Axle and winding drum of a hand winch in a garden ornament. Positions are from the middle between its two posts, left negative.

- Posts: inner faces at ±166 mm, outer faces at ±184 mm, with 13.5 mm bearing holes. Dry, outdoors, glazed.
- Crank: 18 mm thick, centred at −209 mm, bored 13 mm. A 4.2 mm screw crosses it and the axle.
- Right end: a 4.2 × 25 mm screw holds a washer whose inner face is at +185 mm. A spring between post and washer, in a seat 18 mm across and 8.5 mm deep in the post's outer face, pulls the axle to the right with 47 N. The axle must rub on the right post's inner face, as a brake of about 150 N·mm, and nowhere on the left post.
- A chain of 9.7 mm pitch is stapled on near the middle, with legs 10 mm deep. It pulls 12.5 N and should rise 70 to 80 mm a turn.
- Hand torque: up to 550 N·mm.
- 5,000 a year.

One acacia dowel does the work of drum, bearings and brake disc. Acacia is hard, which suits a face that rubs.

- **Drum:** 18 mm, a stock size. Eight links go round it, each taking up 9.5 mm, so a turn lifts 76 mm. It takes the 10 mm staple legs. The chain bends it by only 12.5 × 350 / 4 / 573 = 1.9 MPa.
- **Journals:** 12.7 mm, cut as round tenons on the router. They have 0.8 mm of play in the posts and 0.3 mm in the crank.
- **Brake:** the right shoulder bears on a ring from 13.5 to 18 mm across. With friction of 0.4 it gives 47 × 0.4 × 7.9 = 150 N·mm.
- **Length of the drum:** 328 mm between posts 332 mm apart. The left shoulder stands 4 mm clear, and still 3 mm when the axle is pushed left, because the washer allows only 1 mm of movement.
- **Ends:** at −218 mm, flush with the crank, and at +185 mm under the washer. Both have a 0.5 mm chamfer for easy entry.
- **Screws:** 3.2 mm pilots, one across the left journal and one 25 mm into the right end.

The model, in FreeCAD:

```python
"""Axle."""

import FreeCAD as App
import Part
from FreeCAD import Vector
from math import radians, tan

AXLE_PILOT = 3.2
AXLE_SCREW_L = 25
POST_T = 18
POST_X = 175
DRUM_D = 18
DRUM_L = 328
CRANK_BORE = 13
EDGE = 0.5
CRANK_X = -209
END_PLAY = 1
JOURNAL_D = CRANK_BORE - 0.3  # slips into the crank once both are glazed
SHOULDERS = (POST_X - POST_T / 2 - DRUM_L, POST_X - POST_T / 2)
AXLE_ENDS = (CRANK_X - POST_T / 2, POST_X + POST_T / 2 + END_PLAY)

# Journals, with the drum around them
journal = Part.makeCylinder(
    JOURNAL_D / 2,
    AXLE_ENDS[1] - AXLE_ENDS[0],
    Vector(AXLE_ENDS[0], 0, 0),
    Vector(1, 0, 0),
)
rims = [edge for edge in journal.Edges if isinstance(edge.Curve, Part.Circle)]
journal = journal.makeChamfer(EDGE, rims)
drum = Part.makeCylinder(
    DRUM_D / 2, DRUM_L, Vector(SHOULDERS[0], 0, 0), Vector(1, 0, 0)
)

# Cross pilot through the crank journal
crank_pilot = [
    Part.makeCylinder(
        AXLE_PILOT / 2, JOURNAL_D, Vector(CRANK_X, 0, 0), Vector(0, 0, side)
    )
    for side in (1, -1)
]

# Blind pilot in the far end, with a 118 degree drill point
end = Vector(AXLE_ENDS[1], 0, 0)
profile = Part.makePolygon(
    [
        end,
        end + Vector(0, AXLE_PILOT / 2, 0),
        end + Vector(-AXLE_SCREW_L, AXLE_PILOT / 2, 0),
        end + Vector(-AXLE_SCREW_L - AXLE_PILOT / 2 / tan(radians(59)), 0, 0),
        end,
    ]
)
end_pilot = Part.Face(profile).revolve(end, Vector(1, 0, 0), 360)

result = journal.fuse(drum).cut(crank_pilot + [end_pilot])
Part.show(result)
```
